The front of a mower's deck hangs on two upright 12 mm steel posts, and this part joins one post to the deck's 2.5 mm sheet top so that it can be replaced. A spring of 23 mm outside diameter stands on it around the post; measured from the post's axis, the deck's side plate comes up through the sheet 44 mm outboard, and a rib stands 61 mm inboard. If the deck is caught beside one post while it is being raised, both lift actuators pull on that post through their common shaft, and it pulls up with 2.5 kN. The yearly need is 800.

A thin deck cannot hold a post by itself, so the pull has to be spread to two bolts. I use a flat 5 mm S235 plate, 76 x 32 mm, laser-cut. The post is welded into its 12.2 mm hole, and two M6 bolts hold the plate to the deck.

The bolts are 56 mm apart. Their 14 mm flanges then clear the spring by 9 mm, and the plate's end stays 6 mm from the side plate.

Each bolt takes 1.25 kN. At the edge of the post, 22 mm away, that bends the 32 x 5 mm section with 27.5 N m, or 206 MPa. S235 yields at 235 MPa, so this section holds, but with only 14% in hand. Beside the post's hole the plate does not hold. A sleeve stands on it close around the post, so the post can be welded only from below, and the pull stretches the plate's top, where the hole stays open. There a width of 19.8 mm carries at least the same 27.5 N m, which makes 333 MPa, and the plate stays bent. It must become 8 mm thick, which brings this down to 130 MPa. M6 x 20 bolts still reach through their nuts, but the sleeve must then be 3 mm shorter, so that the deck's front can still ride up as far. The corners have 8 mm radii.

The model, in CadQuery:

```python
"""Hanger foot."""

import cadquery as cq

POST_D = 12
FOOT_T = 5
FOOT_PITCH = 56

result = (
    cq.Workplane("XY")
    .rect(76, 32)
    .extrude(FOOT_T)
    .edges("|Z")
    .fillet(8)
    .faces(">Z")
    .workplane(origin=(0, 0, FOOT_T))
    .hole(POST_D + 0.2)
    .faces(">Z")
    .workplane(origin=(0, 0, FOOT_T))
    .rarray(FOOT_PITCH, 1, 2, 1)
    .hole(6.6)
)
```
